Please design the shaft that takes the motor's torque from a bevel wheel and hands it to a spur gear, inside one flank of a pipe crawler. Its outer end leaves the hull through a seal, to drive a small wheel that customers may fit later.

Positions run outward from the inner bearing's inner face:
- 6800 bearing, bore 10: 0 to 5
- bevel wheel, bore 15, 5 mm keyway: 9.6 to 21
- spur gear, the same bore and keyway: 21 to 33
- 6902 bearing, bore 15: 35.65 to 42.65
- lip seal for 15 mm: 46.3 to 53.3, wet outside; its cap ends at 54.5
- small wheel: 15 D-bore, flat 6 from the axis, over 55 to 60, held by an M6 screw

The mirrored shaft begins beyond -2. Peak torque is 20 N m, with tooth forces of 980 N at 10 and 1110 N at 28.5. 300 a year.

Both gears share one bore and sit face to face, so one 25 mm keyseat serves them, and most of the torque passes from wheel to gear through the same key. If both tooth forces peak in the same plane, bending reaches about 10.5 N m at the spur gear, which is about 32 MPa on a full 15 mm, and 41 MPa where the keyseat cuts into it.

The shaft is turned in steps that rise outward: 10.01 for the small bearing, 12.5 as its shoulder, 15 for the gears, then a 19 collar. The gears slide on from the inner end and stop at the collar, and the outer bearing stops at its other face. The bearing's seat is 15.01 and ends at 43, just past the bearing; from there to the end the shaft is ground to 14.97. One diameter of 15.01 right to the end could be ground in one pass. But that is 0.01 over the small wheel's bore, so the wheel would not slide on, and the bearing would be pressed on across the seal's track and could score it. At 14.97 both bores pass with 0.03 to spare, and the diameter still suits the seal. The steel is 420, hardened, because the seal runs in grit. The drive flat starts at 55, past the seal, and the end has an M6 thread 11 deep.

CAD program (FreeCAD, mm):

```python
"""Middle axle. z runs outward from the crawler's middle plane; the inner bearing's inner face, the brief's 0, lies at z = 2."""

import FreeCAD as App
import Part
from FreeCAD import Vector

UP = Vector(0, 0, 1)
PITCH = {1.6: 0.35, 2: 0.4, 2.5: 0.45, 3: 0.5, 4: 0.7, 5: 0.8, 6: 1, 8: 1.25}
LEAD = 0.5  # lead-in of bores and shaft ends
K6 = 0.01
SHIM, SHIM_PLAY = 0.3, 0.05  # a shim outside the outer bearing, picked at assembly to leave that play
PEDESTAL_Y = 8
GEAR_Y = 26
GEAR_W = 9
AXLE_D = 15
COLLAR_D = 19
BEARING_Y = 38
MIDDLE_BEARING_Y = BEARING_Y - SHIM - SHIM_PLAY
KEY_W = 5
KEY_SHAFT = 3
MIDDLE_KEY = (22.3, 25)
MIDDLE_END = 62
SEAL_TRACK_D, SEAL_TRACK_FROM = 14.97, 45  # from just past the outer bearing to the end: bearing and small wheel slide over it


def tap(at, out, d, deep):
    """A blind thread has two pitches of core hole under it."""
    pitch = PITCH[d]
    thread = Part.makeCylinder(d / 2, deep, at, -out)
    core = Part.makeCylinder((d - pitch) / 2, deep + 2 * pitch, at, -out)
    return thread.fuse(core).removeSplitter()


def corners(points):
    """Diameter and length pairs as radius and length; a third number is a chamfer at that corner."""
    out = []
    for before, p, after in zip([points[-1], *points], points, [*points[1:], points[0]]):
        here = Vector(p[0] / 2, 0, p[1])
        if len(p) > 2:
            for q in (before, after):
                along = Vector(q[0] / 2, 0, q[1]) - here
                along.normalize()
                out.append(here + along * p[2])
        else:
            out.append(here)
    return out


def half_section(points):
    """The face that is revolved about z."""
    outline = corners(points)
    return Part.Face(Part.makePolygon([*outline, outline[0]]))


def block(x, y, z):
    return Part.makeBox(x[1] - x[0], y[1] - y[0], z[1] - z[0], Vector(x[0], y[0], z[0]))


def keyseat(middle, length, d=AXLE_D):
    """The keyway of a shaft along z, on its +x side."""
    x = d / 2 - KEY_SHAFT
    r = KEY_W / 2
    low, high = middle - length / 2 + r, middle + length / 2 - r
    a, b = Vector(x, -r, low), Vector(x, r, low)
    c, e = Vector(x, r, high), Vector(x, -r, high)
    return Part.Face(Part.Wire([
        Part.Arc(a, Vector(x, 0, low - r), b).toShape(),
        Part.LineSegment(b, c).toShape(),
        Part.Arc(c, Vector(x, 0, high + r), e).toShape(),
        Part.LineSegment(e, a).toShape(),
    ]))


MIDDLE_AXLE_HOLES = [tap(Vector(0, 0, MIDDLE_END), UP, 6, 11)]

seat = PEDESTAL_Y - 1
axle = half_section([(0, 2), (10 + K6, 2, LEAD), (10 + K6, seat), (12.5, seat), (12.5, seat + 2), (AXLE_D, seat + 2, LEAD), (AXLE_D, GEAR_Y + GEAR_W), (COLLAR_D, GEAR_Y + GEAR_W, 0.3),
                     (COLLAR_D, MIDDLE_BEARING_Y, 0.3), (AXLE_D + K6, MIDDLE_BEARING_Y), (AXLE_D + K6, SEAL_TRACK_FROM),
                     (SEAL_TRACK_D, SEAL_TRACK_FROM), (SEAL_TRACK_D, MIDDLE_END, 0.8), (0, MIDDLE_END)]).revolve(Vector(0, 0, 0), UP, 360)
axle = axle.cut(keyseat(*MIDDLE_KEY).extrude(Vector(AXLE_D, 0, 0)))
axle = axle.cut(block((6, AXLE_D), (-AXLE_D, AXLE_D), (MIDDLE_END - 5, MIDDLE_END)))  # drives the small wheel set
for hole in MIDDLE_AXLE_HOLES:
    axle = axle.cut(hole)

result = axle
Part.show(result)
```
